On the loading side of a pallet cart, two sheet skirts meet end to end at mid-length. Above the side beam nothing holds their seam yet. We need a support there.

- Heights are above the rails. The beam's top is at 157.2 and is 63.5 wide, with its long edges rounded to 8 mm; the support is welded onto it.
- The skirts lie against the beam's outer face and end at 268.
- One M5 screw for each skirt, at height 240, 16 mm to either side of the seam, driven from outside.
- A deck cover's lip hangs down to 270 above it.
- Load: a trolley's knock of 1 kN at screw height.
- Indoor use, painted with the frame. Six a year.

This is a short length of 63.5 mm square tube with a 3.2 mm wall, sawn square at both ends. It is as wide as the beam, so its outer face falls in the skirts' plane without packing.

It runs from 157.2 to 268, level with the skirts' upper edge and 2 mm clear of the cover's lip. Strength hardly matters: 1 kN at 83 mm above the beam is 83 N m, or about 6 MPa in the tube. The beam's rounded edges leave the tube's outer and inner walls without a seat, so the other two walls are welded, along the 47.5 mm of flat between the edges. With 3 mm throats, these two welds have a section modulus of 2 x 3 x 47.5² / 6 = 2256 mm³ and bear about 37 MPa, which is still little. No bead then stands out under the skirts.

The wall would give an M5 screw only four turns of thread. I drill two 7 mm holes for rivet nuts instead, at height 240 and 16 mm each side of the seam. Both lie on the flat of the tube, clear of its rounded corners.

The model, in CadQuery:

```python
"""Stub post. Carries the skirts' seam on the open side."""

import cadquery as cq

SIDES = (-1, 1)  # the two sides of the seam
NUT_HOLE = {4: 6, 5: 7, 6: 9, 10: 13}
POST = 63.5
POST_TUBE = dict(w=POST, h=POST, wall=3.2, r=5)
SKIRT_TOP = 268
SKIRT_EDGE, SKIRT_ROWS = 16, (45, 142.5, 240)
WHEEL_D = 200
AXLE_Z = WHEEL_D / 2
BLOCK_H = 57.2
BEAM_TOP = AXLE_Z + BLOCK_H


def bar(w, h, r):
    """A bar with rounded corners, from the beam to the top of the skirts."""
    return (
        cq.Workplane("XY", origin=(0, 0, BEAM_TOP))
        .rect(w, h)
        .extrude(SKIRT_TOP - BEAM_TOP)
        .edges("|Z")
        .fillet(r)
    )


wall = POST_TUBE["wall"]
post = bar(POST_TUBE["w"], POST_TUBE["h"], POST_TUBE["r"]).cut(
    bar(POST_TUBE["w"] - 2 * wall, POST_TUBE["h"] - 2 * wall, POST_TUBE["r"] - wall)
)

holes = (
    cq.Workplane("YZ", origin=(POST / 2, 0, 0))
    .pushPoints([(y * SKIRT_EDGE, SKIRT_ROWS[-1]) for y in SIDES])
    .circle(NUT_HOLE[5] / 2)
    .extrude(-wall)
)

result = post.cut(holes)
```
